This is the left side of an indoor power cabinet, 2,000 mm high and about 140 kg, that has no separate frame. Sizes are in mm from the outer front corner at the floor, as depth/height.

- Joins a 1.5 thick base and roof, whose front corners pass behind the front opening's edge.
- Front opening starts 21 inward; a door latch grips an edge 25 deep there.
- On that edge: M5 at 13/627.5; M3 at depth 17, at 11, 22 and 33 above heights 649, 703.5 and 758.
- Rear panels seat at depth 598.8, with M5 screws 12 inward at heights 105, 525, 945, 1055, 1475, 1895.
- Rails, 5 mm rivets: 515/1020, 1310, 1605; 452/1820, 1850, 1880; 354/1047, 1212, 1256.
- Upright, 4 mm rivets: 222/1105, 1300, 1505, 1715, 1865, 1905.
- Shelf supports, M5: 350/667.5, 722, 776.5.
- 2,000 a year.

With no frame behind it, the wall has to be the column, so its edges are folded into a section. The rear edge turns in 21 mm as a seat for the panels. The front turns in 21 mm and then back to 25 mm depth, which gives the latch its edge and the shelf a face to screw to.

The section is the same from floor to roof. At 2,000 a year that suits 1.5 mm DC01 strip, punched flat in the coil and then roll-formed, and powder coated after welding. Only the ends of the return differ: each loses 1.5 mm of height, to make room for the corners of base and roof.

Threads come from pressed-in fasteners, as 1.5 mm holds too few turns: holes of 4.2 mm for M3 nuts, 6.4 mm for M5 nuts and 7.1 mm for the shelf's standoffs. Rivet holes have 0.2 mm of play. The standoff row has six holes, of which the shelf uses three, and ten plain spare holes are punched as well.

The model, in FreeCAD:

```python
"""Left wall."""

import FreeCAD as App
import Part
from FreeCAD import Vector

WIDTH, DEPTH, HEIGHT = 600, 600, 2000
T = 1.5
SKIN = 1.2
BORDER = 21
RETURN = 25
OUTSIDE = WIDTH / 2
REAR = DEPTH - SKIN
SIDES = (-1, 1)
STRIP_SCREW_Z = 627.5
JAMB_SCREW_Y = 13
SPARE_HOLES = {5: [(12, 554), (12, 604), (12, 776), (12, 826)],
               4: [(222, 372), (222, 1029), (222, 1038), (398, 1157), (483, 1342), (483, 1642)]}
REAR_H, REAR_SCREW_X, REAR_SCREWS = 948, 288, (-420, 0, 420)  # two vented rear panels
REAR_Z = [HEIGHT / 2 + s * (REAR_H / 2 + 1) for s in SIDES]
CLINCH = {3: 4.2, 5: 6.4, 6: 8.7, 8: 10.5, 10: 14}  # holes for self-clinching nuts
ROW = 54.5
DECKS = [649 + k * ROW for k in range(4)]   # three rectifier rows and the controller row
EAR_Y, EAR_HEIGHTS = 17, (11, 22, 33)       # three screws at each end of a rectifier row
FIXING_H, FIXING_Y = 18.5, 350              # and a bolt at the rear
RAILS = (1020, 1310, 1605)
RAIL_RIVET_Y = 515
RETURN_Z = 1850
TOP_RIVETS = [(452, RETURN_Z + dz) for dz in (-30, 0, 30)]
UPRIGHT_RIVET_Y = 222
UPRIGHT_RIVETS = (1105, 1300, 1505, 1715, 1865, 1905)
BATTERY_RIVETS = [(354, z) for z in (1047, 1212, 1256)]


def block(x, y, z):
    return Part.makeBox(x[1] - x[0], y[1] - y[0], z[1] - z[0], Vector(x[0], y[0], z[0]))


def fillet_bends(box, radius):
    """Round the upright edges, except the one at the free edge of the rear flange."""
    middle = box.CenterOfMass
    bends = []
    for edge in box.Edges:
        c = edge.CenterOfMass
        if abs(c.z - middle.z) < 1 and (c.x < middle.x - 1 or c.y < middle.y - 1):
            bends.append(edge)
    return box.makeFillet(radius, bends)


def rounds(points, d, axis=Vector(1, 0, 0)):
    """Round holes through one thickness of sheet."""
    return [Part.makeCylinder(d / 2, T, Vector(*p), axis) for p in points]


FIXINGS = [deck + FIXING_H for deck in DECKS[:3]]
WALL_STANDOFFS = [FIXINGS[0] + k * ROW for k in range(-2, 4)]
EAR_SCREWS = [deck + h for deck in DECKS[:3] for h in EAR_HEIGHTS]
REAR_SCREW_Z = [z + dz for z in REAR_Z for dz in REAR_SCREWS]
RAIL_RIVETS = [*[(RAIL_RIVET_Y, z) for z in RAILS], *TOP_RIVETS, *BATTERY_RIVETS]

# folded sheet: outer form, less the cavity and the opening behind the front return
cavity = fillet_bends(block((T, BORDER - T), (T, REAR - T), (0, HEIGHT)), T)
wall = fillet_bends(block((0, BORDER), (0, REAR), (0, HEIGHT)), 2 * T)
wall = wall.cut(cavity)
wall = wall.cut(block((BORDER - T, BORDER), (RETURN, REAR - T), (0, HEIGHT)))

for z in (0, HEIGHT - T):  # room for the corners of base and roof
    wall = wall.cut(block((BORDER - T, BORDER), (2.5 * T, RETURN), (z, z + T)))

# holes in the side
holes = rounds([(0, y, z) for y, z in RAIL_RIVETS], 5.2)
holes += rounds([(0, UPRIGHT_RIVET_Y, z) for z in UPRIGHT_RIVETS], 4.2)
holes += rounds([(0, FIXING_Y, z) for z in WALL_STANDOFFS], 7.1)
for d, places in SPARE_HOLES.items():
    holes += rounds([(0, y, z) for y, z in places], d)

# holes in the front return and the rear flange
holes += rounds([(BORDER - T, JAMB_SCREW_Y, STRIP_SCREW_Z)], CLINCH[5])
holes += rounds([(BORDER - T, EAR_Y, z) for z in EAR_SCREWS], CLINCH[3])
holes += rounds([(OUTSIDE - REAR_SCREW_X, REAR - T, z) for z in REAR_SCREW_Z],
                CLINCH[5], Vector(0, 1, 0))

result = wall.cut(holes).removeSplitter()
Part.show(result)
```
